The fixed core of a drone's outrunner motor: it joins the arm, the wound stator and the shaft's bearings. Heights are in mm from the arm's top face.

- Four M3 screws come up through the arm on a 19 circle and reach 3 into this part.
- The stator's bore is 13.54. Its core lies from 6.7 to 13.7, and its winding, 15.2 across inside, hangs down to 5.1 around this part. It is bonded on.
- Two bearings, 5 x 11 x 5, lie from 0.8 to 5.8 and from 8.2 to 13.2. The lower one is pushed up and the upper one down.
- The rotor's hub turns above, from 14.4 up.
- Thrust is 24 N upward, torque 0.32 N m, and speed up to 28,900 rpm. The air gap is only 0.2, so both bearings must run true with the stator's seat.
- The motor gets warm. 20,000 a year.

True running over a 0.2 mm air gap makes this a turned part, in 6061-T6, which also leads the stator's heat to the arm. The tube is 13.5 mm outside, for the bonded stator, and a 15 mm boss stops the core at 6.7 mm.

Both bearing seats are 10.985 mm, a light press. The tube grows more than the steel rings when warm, so they are set with retaining compound as well. Between the seats a 9.6 mm bore leaves two shoulders, and each bearing is pushed against its own. The lower shoulder takes the 24 N thrust.

The foot is then milled, drilled and tapped. Its four lobes are 3.4 mm high, just more than the screws' 3 mm, and stay 1.7 mm under the winding. Small beads and flutes shape the edge between the lobes.

CAD program (CadQuery, mm):

```python
"""Motor base."""

import math
import cadquery as cq

ROTORS = [("front left", -1, 1, -15), ("front right", 1, 1, -55), ("rear right", 1, -1, 42), ("rear left", -1, -1, 12)]  # name, side, end, blade angle
CORNERS = [(side, end) for _, side, end, _ in ROTORS]
MOTOR_PCD = 19                               # four M3 on 19 mm: the standard foot of 28-size motors
FOOT = MOTOR_PCD / 2 * math.sqrt(0.5)
FOOT_HOLES = [(side * FOOT, end * FOOT) for side, end in CORNERS]
BEARING_OD = 11
BEARING_W = 5
BEARING_Z, BEARING_SEAT = (0.8, 8.2), BEARING_OD - 0.015  # 11 N6; the rings go in with retaining compound, as the tube grows when warm
TUBE_TOP = BEARING_Z[1] + BEARING_W
TUBE_D, BOSS_D, SHOULDER_D = 13.5, 15, 9.6
FOOT_D, LOBE_W, LOBE_H = 17.6, 5.2, 3.4                  # the screws end inside the lobes, 2.1 under the winding
BEAD_D, BEAD_R, BEAD_ANGLE, FLUTE_R = 2.2, 9.4, 28, 0.85  # a bead on each side of a lobe, with a flute before and behind it
LEAD_IN = 0.3
STATOR_Z = (6.7, 13.7)


def turned(profile):
    """A round piece from its section (radius, z)."""
    return cq.Workplane("XZ").polyline(profile).close().revolve(360, (0, 0, 0), (0, 1, 0))


def base_bore():
    r, s = BEARING_SEAT / 2, SHOULDER_D / 2
    return [(r + LEAD_IN, TUBE_TOP), (r, TUBE_TOP - LEAD_IN), (r, BEARING_Z[1]), (s, BEARING_Z[1]),
            (s, BEARING_Z[0] + BEARING_W), (r, BEARING_Z[0] + BEARING_W), (r, LEAD_IN), (r + LEAD_IN, 0)]


def base_foot():
    # drawn larger by the flute radius, then offset back in, which rounds the flutes
    grown = (
        cq.Workplane("XY")
        .circle(FOOT_D / 2 + FLUTE_R).extrude(-LOBE_H)
        .pushPoints(FOOT_HOLES).circle(LOBE_W / 2 + FLUTE_R).extrude(-LOBE_H)
    )
    for way in (-1, 1):
        grown = (
            grown.polarArray(BEAD_R, 45 + way * BEAD_ANGLE, 360, len(FOOT_HOLES))
            .circle(BEAD_D / 2 + FLUTE_R).extrude(-LOBE_H)
        )
    return grown.faces(">Z").wires().toPending().offset2D(-FLUTE_R).extrude(LOBE_H, combine=False)


tube = turned([(0, 0), (BOSS_D / 2, 0), (BOSS_D / 2, STATOR_Z[0]), (TUBE_D / 2, STATOR_Z[0]), (TUBE_D / 2, TUBE_TOP - LEAD_IN),
               (TUBE_D / 2 - LEAD_IN, TUBE_TOP), (0, TUBE_TOP)])
bore = turned([(0, TUBE_TOP), *base_bore(), (0, 0)])
holes = cq.Workplane("XY").pushPoints(FOOT_HOLES).circle(1.5).extrude(LOBE_H)

result = base_foot().union(tube).cut(bore).cut(holes)
```
